- One of two side plates of a lifting arm's turret; it joins the link pins to a horizontal beam.
- All positions are from the upper link pin (x forwards, z up).
- Pins, each 40 mm: upper link at (0, 0); lower link at z = -160, carried by a strip outside the plate, which swings about the upper pin and so moves the lower one up to 3 mm forwards or back; lift cylinder at z = -285.
- The strip is clamped by an M12 screw at z = -80. A plate round the cylinder pin takes four M8 screws on a 50 mm square.
- The beam's side lies against the plate. Its top is at z = -575 and ends at x = 93; it is 180 mm deep, and from there its front end is mitred back at 40°.
- An 8 mm cross plate is welded between the two side plates, flush with their rear edges at x = -105, from the beam up to z = 75.
- An air filter takes M6 screws at (-32, -358) and (22, -402), and a 19 mm hose port at (-65, -380).
- Loads on this plate: up to 32 kN from the upper pin, 9 kN from the cylinder pin.
- 60 a year.

Everything on this plate is a hole or an edge in one plane, so it is laser-cut from 12 mm S355 and welded to the beam. It is 210 mm wide and 818 mm high. The foot overlaps the beam's side by 168 mm, and its front corner follows the mitre.

At the upper pin 32 kN on 40 × 12 mm gives 67 MPa of bearing pressure. The upper and cylinder pin holes are H7. They are drilled and honed through both side plates after welding, because welding would pull finished holes out of line.

The lower pin only passes through: a 48 mm hole leaves 4 mm all round it, and the adjustment takes 3 mm of that. The M12, M8 and M6 threads are tapped straight into the plate, so nothing needs reaching from inside the turret. A 26 mm hole clears the hose port.

CAD program (FreeCAD, mm):

```python
"""Near cheek, drawn flat: y here is the brief's z, and z runs outwards from the beam's side."""

import math
import FreeCAD as App
import Part
from FreeCAD import Vector

OFFSET = 800
PIN_Z, PIN_GAP = 3020, 160  # upper link pin, and the lower one under it
ANCHOR_DROP = 285
BEAM_H = 180
BEAM_WALL = 6
BEAM_Z = 2265
BEAM_MITRE = 40
TURRET_HALF = 105
TURRET_TOP = 3095
CHEEK_T = 12
BEAM_TOP = BEAM_Z + BEAM_H
ANCHOR_SCREWS = 50
SERVICE_X, SERVICE_Z, SERVICE_INLET, SERVICE_HOLES = 795, 2640, -60, ((-27, 22), (27, -22))
PIN_D = 40
SIDES = (-1, 1)


def square(pitch):
    return [(a * pitch / 2, b * pitch / 2) for a in SIDES for b in SIDES]


def outline():
    """From the upper link pin."""
    low, top, mitre = BEAM_Z + 2 * BEAM_WALL - PIN_Z, TURRET_TOP - PIN_Z, (BEAM_H - 2 * BEAM_WALL) * math.tan(math.radians(BEAM_MITRE))
    radius = 20
    centre = Vector(TURRET_HALF - radius, top - radius, 0)
    arc_start = centre + Vector(radius, 0, 0)
    arc_mid = centre + Vector(radius * math.cos(math.pi / 4), radius * math.sin(math.pi / 4), 0)
    arc_end = centre + Vector(0, radius, 0)
    points = [
        arc_end,
        Vector(-TURRET_HALF, top, 0),
        Vector(-TURRET_HALF, low, 0),
        Vector(TURRET_HALF - mitre + 10, low, 0),
        Vector(TURRET_HALF, BEAM_TOP - PIN_Z - 12, 0),
        arc_start,
    ]
    edges = [Part.LineSegment(a, b).toShape() for a, b in zip(points, points[1:])]
    edges.append(Part.Arc(arc_start, arc_mid, arc_end).toShape())
    return Part.Face(Part.Wire(edges))


def holes(d, *spots):
    return [Part.makeCylinder(d / 2, CHEEK_T + 2, Vector(x, y, -1)) for x, y in spots]


cuts = holes(PIN_D, (0, 0), (0, -ANCHOR_DROP))
cuts += holes(PIN_D + 8, (0, -PIN_GAP))  # room to adjust the lower pin
cuts += holes(12, (0, -PIN_GAP / 2))
cuts += holes(8, *[(x, y - ANCHOR_DROP) for x, y in square(ANCHOR_SCREWS)])

service_x, service_y = SERVICE_X - OFFSET, SERVICE_Z - PIN_Z
cuts += holes(6, *[(service_x + x, service_y + y) for x, y in SERVICE_HOLES])
cuts += holes(26, (service_x + SERVICE_INLET, service_y))

cheek = outline().extrude(Vector(0, 0, CHEEK_T)).cut(cuts)

result = cheek
Part.show(result)
```
